An electrical mounting plate hangs between two frame posts at four points. Each point needs a small piece that joins post and plate. Take the plate's screw axis, at the plate's front face, as datum.

- The post is welded steel tube, 20 mm square. Its side face is 14 mm outboard of the axis, and its rear face is level with the plate's front face.
- The plate is put on from behind with an M5 × 8 screw and comes off for repair. The plate takes up 1.5 mm of that length.
- The plate's folded lip passes 19 mm above or below the axis, on the post's side of the plate.
- Load: 15 N downwards per point.
- Dry electrical bay.
- 800 are needed each year.

The screw must hold in the piece itself, so thickness follows from the thread. 5 mm of steel gives six turns of M5, and the 6.5 mm of screw that comes through the plate fills them. That rules out thin folded sheet, which would need a nut.

It is a flat tab of S235, laser-cut to 24 × 20 mm, then drilled and tapped. One short edge is left square: it butts on the post 14 mm from the screw and gives a 20 mm weld. The far end reaches 10 mm past the axis and has 3 mm corner radii, as hands work around it.

At 20 mm high it stays 9 mm clear of the plate's lip. 15 N at 14 mm is 0.2 N m, under 1 MPa in this section.

CAD program (OpenSCAD, mm):

```openscad
// Cleat.

$fn = 96;

cleat_l = 24;
cleat_w = 20;
cleat_t = 5;
corner_r = 3;
hole_d = 5;  // M5
eps = 0.01;

module outline() {
    hull() {
        for (y = [-1, 1])
            translate([-10 + corner_r, y * (cleat_w / 2 - corner_r)])
                circle(r = corner_r);
        translate([0, -cleat_w / 2])
            square([cleat_l - 10, cleat_w]);
    }
}

difference() {
    linear_extrude(height = cleat_t)
        outline();
    translate([0, 0, -eps])
        cylinder(d = hole_d, h = cleat_t + 2 * eps);
}
```
